- Holds the free end of a robot vacuum's brush roller. The user takes it out with the roller to clear hair. The roller's other end stays in its drive meanwhile, so this end swings down about a point 175 mm inward.
- Distances run outward from the end of the roller's core, on its axis. The end plug's flange covers that face, and is 1.8 mm thick.
- Roller end: a 6.5 mm journal to 6 mm, then a 3 mm steel pin to 9.5 mm.
- Bearing: 3 × 7 × 3, between 6.5 and 9.5 mm.
- Pocket in the brush housing: open below, 11 mm under the axis, from 5.2 to 13.2 mm and 16.6 mm wide at the mouth. It narrows by about 0.3 mm each way toward its roof, 8 mm above the axis. The roof is cored out over the middle 12 mm of its width, and bears only beside that.
- A rib on the removable guard supports the part 8 mm below the axis.
- Radial load: 7.5 N when the brush jams, at up to 1,300 rpm.
- Dust, hair and some damp.
- Needed: 60,000 a year.

This block has to slide out of a dirty pocket by hand, yet place the bearing well. I make it of acetal, which slides easily and takes a light press fit.

Outside it is 16 mm square, so roof and rib hold it from above and below, and its flat sides stop it turning. The roof meets it just where its 2 mm corners begin, so they must not grow. It runs from 5.5 to 12.5 mm, which leaves 0.1 to 0.3 mm at its inner end and 0.5 to 0.7 mm at its outer end while it sits in the pocket. The way out sets this length: halfway, the roller leans by 3°, and the block takes up 7.49 mm of the pocket's 7.90 mm, which leaves 0.4 mm for dirt. With its outer face at 12.9 mm it would take up 7.89 mm, and dirt could jam it.

The bearing presses into a 6.94 mm seat, 4 mm deep, against a shoulder with a 5.6 mm hole. The seat's mouth starts 1 mm before the bearing and overlaps the roller's journal by 0.5 mm. That leaves hair only a narrow ring to enter.

A solid block would sink round the seat as it cools. I core it from the outer face, leaving a 10.2 mm hub, a 1.5 mm rim and a 1.8 mm web. The mould is a plain open-and-shut one.

The model, in build123d:

```python
"""Bearing block."""

from build123d import *

DRAFT, FINE = 1.0, 0.5  # degrees; FINE on ribs, bosses and deep walls
GRIP = 0.06  # of a pressed seat in plastic


def rect(x0, x1, y0, y1, r=0):
    with BuildSketch(mode=Mode.PRIVATE) as sketch:
        with Locations(((x0 + x1) / 2, (y0 + y1) / 2)):
            Rectangle(abs(x1 - x0), abs(y1 - y0))
        if r:
            fillet(sketch.vertices(), r)
    return sketch.sketch


def centred(width, height, at=(0, 0), r=0):
    return rect(at[0] - width / 2, at[0] + width / 2, at[1] - height / 2, at[1] + height / 2, r)


def disc(d, *places):
    with BuildSketch(mode=Mode.PRIVATE) as sketch:
        with Locations(*[tuple(p[:2]) for p in places or [(0, 0)]]):
            Circle(d / 2)
    return sketch.sketch


def prism(outline, a, b, draft=DRAFT, along="z"):
    """The outline extruded from level a to level b, narrowing toward b. It is drawn in (x, y) along z, (y, z) along x, and (x, z) along y."""
    plane, sign = {"x": (Plane.YZ, 1), "y": (Plane.XZ, -1), "z": (Plane.XY, 1)}[along]
    start, way = plane.offset(sign * a), plane.z_dir * sign * (b - a)
    solids = [Solid.extrude(face, way) for face in (start * outline).faces()]
    if draft:
        walls = lambda solid: [f for f in solid.faces() if abs(f.normal_at().dot(way.normalized())) < 0.5]
        solids = [s.draft(walls(s), Plane(start.origin, z_dir=way), draft) for s in solids]
    return solids


def pad(*sizes):
    add(prism(*sizes))


def pocket(*sizes):
    add(prism(*sizes), mode=Mode.SUBTRACT)


def hole(d, places, a, b, along="z"):
    pocket(disc(d, *places), a, b, 0, along)


with BuildPart() as block:
    pad(centred(16, 16, r=2), 5.5, 12.5, FINE)  # short enough to tilt out of its pocket with the roller
    pocket(centred(13, 13, r=1) - disc(10.2), 12.5, 7.3, FINE)
    hole(7 - GRIP, [(0, 0)], 5.5, 9.5)  # seat for a 683 bearing
    hole(5.6, [(0, 0)], 5.5, 13)

result = block.part
```
